- What it does: one jaw of a clamp that fixes a bare line lead to a pole fuse's terminal and carries 100 A. Each clamp has two jaws, one on the other.
- Leads: stranded, 6.3 to 9 mm, leaving sideways, pulling with up to 100 N.
- Terminal: flat tinned copper, 28 mm wide at one end of the fuse and 32 mm at the other, 3 mm thick, with a 10.5 mm square hole. The lower jaw rests on it.
- Bolt: M10 carriage bolt from below, its neck 10 mm square and 6 mm long; 35 mm long under the head. On top, a 23 mm conical washer, 2.5 mm thick, and a nut 8.4 mm high, tightened to 27 N m.
- Room: 25 mm from the bolt's axis towards the insulator.
- Rain and frost for decades, no loosening.
- Quantity: 80,000 jaws a year.

At 80,000 a year a pair of forging dies pays, and one jaw shape serves above and below. Forged brass conducts, resists weather and takes tin.

The jaw is 28 mm wide like the narrower terminal, 37 mm long and 9 mm thick, with 3° of draft. Two jaws, terminal, washer and nut take 32 mm of the bolt's 35.

Two cross grooves, 11 mm each side of the bolt, cover the range. One is cut to 7 mm diameter and 3 mm deep, the other to 9 mm and 4 mm deep. Two facing grooves are therefore 1 mm shallower than their full diameter, and even a 6.3 mm lead is gripped before the faces meet. A lead between 7 and 8 mm, such as 35 mm² at about 7.5 mm, is too thick to seat in the 7 mm pair and lies loose in the 9 mm pair, which is 8 mm high when closed. For such a lead the upper jaw must be turned end for end, and the fitting instructions must say so: a 7 mm groove then faces a 9 mm one, 3 + 4 = 7 mm high together, and the lead is gripped.

With one lead fitted, the jaws also meet at their far edge, 18.5 mm from the bolt, so the lead gets about 60% of the bolt's force.

The hole is 10.5 mm square. The bolt's neck passes the terminal and enters the lower jaw by 3 mm, which keeps that jaw from turning.

The part in FreeCAD (millimetres):

```python
"""Line clamp. One of two like jaws, grooved face on z = 0."""

import math

import FreeCAD as App
import Part
from FreeCAD import Vector


def at(u, z, x=0):
    return Vector(x, -u, z)


def rounded_rectangle(width, length, radius, z):
    x, y = width / 2, length / 2
    cx, cy = x - radius, y - radius
    up = Vector(0, 0, 1)
    return Part.Wire([
        Part.makeLine(Vector(x, -cy, z), Vector(x, cy, z)),
        Part.makeCircle(radius, Vector(cx, cy, z), up, 0, 90),
        Part.makeLine(Vector(cx, y, z), Vector(-cx, y, z)),
        Part.makeCircle(radius, Vector(-cx, cy, z), up, 90, 180),
        Part.makeLine(Vector(-x, cy, z), Vector(-x, -cy, z)),
        Part.makeCircle(radius, Vector(-cx, -cy, z), up, 180, 270),
        Part.makeLine(Vector(-cx, -y, z), Vector(cx, -y, z)),
        Part.makeCircle(radius, Vector(cx, -cy, z), up, 270, 360),
    ])


NECK_HOLE = 10.5
PAD_W = 28
CLAMP_L, CLAMP_T, CLAMP_DRAFT, LEADS, LEAD_U, LEAD_GRIP = 37, 9, 3, (7, 9), 11, 0.5  # parallel grooves for leads of 25 to 50 mm2
drilled = True

inset = CLAMP_T * math.tan(math.radians(CLAMP_DRAFT))
part = Part.makeLoft([
    rounded_rectangle(PAD_W, CLAMP_L, 3, 0),
    rounded_rectangle(PAD_W - 2 * inset, CLAMP_L - 2 * inset, 3 - inset, CLAMP_T),
], True, True)

top_edges = [e for e in part.Edges if e.BoundBox.ZMin > CLAMP_T - 0.01]
part = part.makeFillet(1.5, top_edges)

for side, d in zip((1, -1), LEADS):
    groove = Part.makeCylinder(
        d / 2, 2 * PAD_W, at(side * LEAD_U, -LEAD_GRIP, -PAD_W), Vector(1, 0, 0)
    )
    part = part.cut(groove)

if drilled:
    part = part.cut(
        Part.makeBox(NECK_HOLE, NECK_HOLE, CLAMP_T, Vector(-NECK_HOLE / 2, -NECK_HOLE / 2, 0))
    )

result = part
Part.show(result)
```
